Each lamp bar on a robot's camera head has three white LEDs on a thin circuit board. Their heat, up to 1.9 W a bar, must get from the board's back into a flat aluminium bracket, in air of up to 40 °C. Bridge that gap.

Measured from the bar's middle:
- The gap is 0.75 mm between board and bracket, inside a pocket of 78.3 x 15.7 mm with 2 mm corners.
- The LEDs sit at -26, 0 and +26 mm.
- A screw boss, 6 mm across, stands through the pocket at -13 mm.
- The pocket's rim and the boss must still seat on the bracket, metal to metal.
- Copper on the board's back is live at up to 12.6 V.

There are two bars a robot, so 200 a year.

Live copper rules out bare metal, and the gap varies a little from bar to bar. A soft, insulating, heat-conducting silicone sheet handles both. It is cut flat from 1 mm stock and squeezed by a quarter to 0.75 mm, so it touches both faces.

Silicone doesn't shrink when squeezed; it spreads. A pad that filled the pocket would hold the rim off the bracket. I make it 68 x 11.4 mm with 2 mm corners, which, less the window for the boss, is a little over three quarters of the pocket's volume at 0.75 mm and leaves about 2 mm of room at each side and 5 mm at each end.

It still reaches 8 mm past the outer LEDs. The heat comes through the thin board in a patch under each LED, not evenly over the pad. Taking each patch as 10 mm across, the three make 236 mm². Even at a modest 1 W/m K, the drop across 0.75 mm of pad is then about 3.2 K per watt, or 6 K in all, which is still small.

A window at -13 mm, 10 mm along the bar and 8 mm across, lets the screw boss through with 2 mm of room at each end and 1 mm at each side. A 6 mm hole would leave none: before it is squeezed the pad stands 0.25 mm proud of the boss's end, so silicone could spread under the boss and hold it off the bracket. An 8 mm hole would leave 1 mm all round, which is too little along the bar. Squeezed by a quarter, the pad's 11.4 mm width can grow by a third to 15.2 mm, or 1.9 mm at each side, and silicone can come nearly as far toward the boss from either end. The 1.7 mm strips beside the window spread only 0.3 mm at each edge. The window stays 3 mm clear of the patches under the LEDs.

The part in build123d (millimetres):

```python
"""Heat pad. Squeezed behind the LED board, it leads the heat into the lamp bracket; it has room to spread, so the bar's rim and boss seat on the bracket."""

from build123d import *

LENS_PITCH = 26
BAR_SCREW_X = -LENS_PITCH / 2
LED_BOARD_R = 2
BAR_BOSS = 6
BOSS_ROOM_L, BOSS_ROOM_W = 2, 1  # room round the boss, along and across the bar: the silicone spreads further along it
HEAT_PAD_L = 68
HEAT_PAD_W = 11.4
HEAT_PAD_T = 1

with BuildPart() as pad:
    with BuildSketch():
        RectangleRounded(HEAT_PAD_L, HEAT_PAD_W, LED_BOARD_R)
        with Locations((BAR_SCREW_X, 0)):
            RectangleRounded(BAR_BOSS + 2 * BOSS_ROOM_L, BAR_BOSS + 2 * BOSS_ROOM_W, LED_BOARD_R, mode=Mode.SUBTRACT)
    extrude(amount=HEAT_PAD_T)

result = pad.part
```
